A wire saw cuts with a flat web of parallel wires. On each side of the crystal a bar spreads coolant over the web. Distances run forward from the front face of the plate that carries the bar's rear end.

- Cover all wires, which lie from 70 to 370 mm, with an even curtain of 50 L/min.
- Take coolant from an upright pipe, 35 mm outside and 31 mm bore, welded on at 185 mm. The pipe ends 75 mm above the wires.
- Stay at least 25 mm above the wires.
- Leave access to the plate's two screws, 37 mm to either side of the bar's axis, with 10 mm heads.
- The front end gets a welded cap with a G1/2 plug, through which the inside is brushed.
- Pressure can reach 1.5 bar if the outlet clogs. The coolant is water with 5% concentrate and some fine swarf.
- 120 a year.

An even curtain needs a bar much wider inside than its outlet. I take 40 x 40 x 2 mm box tube in 304, which resists the coolant and welds to the pipe, plate and cap. Its top is just wide enough for the pipe, and its 20 mm half width clears the screw heads.

The outlet is one slit in the underside, 310 x 1.5 mm, reaching 5 mm past the web at each end. Coolant leaves it at 1.8 m/s but moves along the bar at no more than 0.4 m/s, so pressure hardly changes from end to end. The underside sits 35 mm above the wires.

If the slit clogs at 1.5 bar, the side walls bend outward from the top corners. With no help from the closed ends, that is about 120 N mm on each mm of length, or 6 x 120 / 2² = 180 MPa. This is below 304's yield, but to be proof-tested.

The tube is sawn to 395 mm, the slit milled and the 31 mm inlet drilled to match the pipe's bore. The straight, open section can be brushed from the front.

The part in FreeCAD (millimetres):

```python
"""Nozzle bar, drawn standing on its rear end: z runs forward from the plate, and +y is the bar's top."""

import FreeCAD as App
import Part
from FreeCAD import Vector

TUBE = 40
MANIFOLD_X = -510
WEB_X = -475
GROOVE_PITCH = 1.5
TURNS = 200
WEB = GROOVE_PITCH * TURNS
NOZZLE_X = (-695, -300)
NOZZLE_SLIT = (WEB + 10, 1.5)
DOWN_PIPE = 35
PIPE_WALL = 2
X, Y, Z = Vector(1, 0, 0), Vector(0, 1, 0), Vector(0, 0, 1)


def length(ends):
    return abs(ends[1] - ends[0])


def rounded_bar(w, h, long, radius):
    bar = Part.makeBox(w, h, long, Vector(-w / 2, -h / 2, 0))
    upright = [e for e in bar.Edges if e.BoundBox.ZLength > long / 2]
    return bar.makeFillet(radius, upright)


def box_tube(w, h, long, wall):
    outside = rounded_bar(w, h, long, wall + 1)
    return outside.cut(rounded_bar(w - 2 * wall, h - 2 * wall, long, 1))


def slot(long, width, middle):
    """A round-ended slot face on the XZ plane, long in z."""
    r = width / 2
    low = middle - Z * (long / 2 - r)
    high = middle + Z * (long / 2 - r)
    edges = [
        Part.LineSegment(low + X * r, high + X * r).toShape(),
        Part.Arc(high + X * r, high + Z * r, high - X * r).toShape(),
        Part.LineSegment(high - X * r, low - X * r).toShape(),
        Part.Arc(low - X * r, low - Z * r, low + X * r).toShape(),
    ]
    return Part.Face(Part.Wire(edges))


part = box_tube(TUBE, TUBE, length(NOZZLE_X), PIPE_WALL)
inlet = Part.makeCylinder(DOWN_PIPE / 2 - PIPE_WALL, TUBE, Vector(0, 0, MANIFOLD_X - NOZZLE_X[0]), Y)
slit = slot(*NOZZLE_SLIT, Vector(0, 0, WEB_X - NOZZLE_X[0])).extrude(Y * -TUBE)

result = part.cut(inlet).cut(slit).removeSplitter()
Part.show(result)
```
